A mobile robot's laser scanner looks out through a slot in its cover. The scanner stands partly below the steel deck, and this part hangs it there. Datum: the scanner's vertical axis.

- Scanner: base 60 x 60 mm, 0.25 kg, with M3 threads in its underside at (±22, ±22). For the beam to clear the slot, the base must lie 12.8 mm below the deck's underside.
- Deck: an opening 64 mm wide for the scanner, and M3 threads at (±54, ±18), reached from below.
- The scan plane must stay parallel to the deck.
- For service, scanner and carrier come out downwards together, through a bay 273 x 114 mm.
- Dry indoor air; vibration from driving over floor joints.
- 200 a year.

The base hangs 12.8 mm under the deck on both sides of an opening, and a sheet bent to a hat does just that. The scanner stands on its floor, and two flanges lie against the deck. Four bends in one strip keep floor and flanges parallel, and with them the scan plane.

It is 2.28 mm steel, laser cut and powder coated. The strip is 60 mm deep, like the scanner, and 124 mm across the flanges, so it passes the bay as it hangs, its length along the 273 mm, with 54 mm to spare in the depth. Turned a quarter, it would not pass the 114 mm. The sides stand 78 mm apart inside, 9 mm clear of the scanner on each side.

All eight holes are 3.4 mm clearance holes, since scanner and deck have the threads. Every screw is driven from below. With the four outer ones out, the scanner drops away still fixed to its bracket.

The model, in FreeCAD:

```python
"""Lidar bracket. It hangs under the upper plate, and comes out through the front bay; the origin lies under the lidar."""

import math

import FreeCAD as App
import Part
from FreeCAD import Vector

DOWN = Vector(0, 0, -1)
SIDES = (-1, 1)
CLEAR = {2.5: 2.9, 3: 3.4, 4: 4.5, 5: 5.5, 6: 6.6, 8: 9, 12: 13}
PLATE = 4.76
THIN = 2.28


def mirrored(*points):
    """The points and their twins on the other side."""
    return [(side * p[0], *p[1:]) for p in points for side in SIDES]


def corners(x, y):
    return mirrored((x, -y), (x, y))


def level(points, z):
    return [Vector(x, y, z) for x, y in points]


LOWER_Z, DECK_GAP = 100, 90
LOWER_TOP = LOWER_Z + PLATE
UPPER_Z = LOWER_TOP + DECK_GAP
LIDAR_Z = 182
LIDAR_W = 60
LIDAR_SCREWS, LIDAR_HANGERS = corners(22, 22), corners(54, 18)


def holes(shape, d, points, way, depth):
    return shape.cut([Part.makeCylinder(d / 2, depth, p, way) for p in points])


def outline(points):
    """A closed outline in the XZ plane; a point's third number is the radius of that corner."""
    spots = [Vector(x, 0, z) for x, z, r in points]
    arcs, starts, ends = [], [], []
    for i, p in enumerate(spots):
        r = points[i][2]
        if not r:
            arcs.append(None)
            starts.append(p)
            ends.append(p)
            continue
        u = (spots[i - 1] - p).normalize()
        v = (spots[(i + 1) % len(spots)] - p).normalize()
        half = u.getAngle(v) / 2
        start, end = p + u * (r / math.tan(half)), p + v * (r / math.tan(half))
        middle = p + (u + v).normalize() * (r / math.sin(half) - r)
        arcs.append(Part.Arc(start, middle, end).toShape())
        starts.append(start)
        ends.append(end)
    edges = []
    for i, arc in enumerate(arcs):
        edges.append(Part.LineSegment(ends[i - 1], starts[i]).toShape())
        if arc:
            edges.append(arc)
    return Part.Face(Part.Wire(edges))


def bent(points, t):
    """Section of a bent sheet: the points run along one face, the metal lies to their left, and the inside radius is t."""
    spots = [Vector(x, 0, z) for x, z in points]
    ways = [(b - a).normalize() for a, b in zip(spots, spots[1:])]
    near, far = [], []
    for p, a, b in zip(spots, ways[:1] + ways, ways + ways[-1:]):
        turn = a.x * b.z - a.z * b.x
        q = p + Vector(-a.z - b.z, 0, a.x + b.x) * (t / (1 + a.dot(b)))
        near.append((p.x, p.z, 0 if abs(turn) < 1e-6 else 2 * t if turn > 0 else t))
        far.append((q.x, q.z, 0 if abs(turn) < 1e-6 else t if turn > 0 else 2 * t))
    return outline(near + far[::-1])


side, rise, end = LIDAR_W / 2 + 9, UPPER_Z - LIDAR_Z, LIDAR_HANGERS[-1][0] + 8
section = bent([(end, rise), (side, rise), (side, 0), (-side, 0), (-side, rise), (-end, rise)], THIN)
bracket = section.translated(Vector(0, -LIDAR_W / 2, 0)).extrude(Vector(0, LIDAR_W, 0))
bracket = holes(bracket, CLEAR[3], level(LIDAR_SCREWS, 0) + level(LIDAR_HANGERS, rise), DOWN, THIN)

result = bracket
Part.show(result)
```
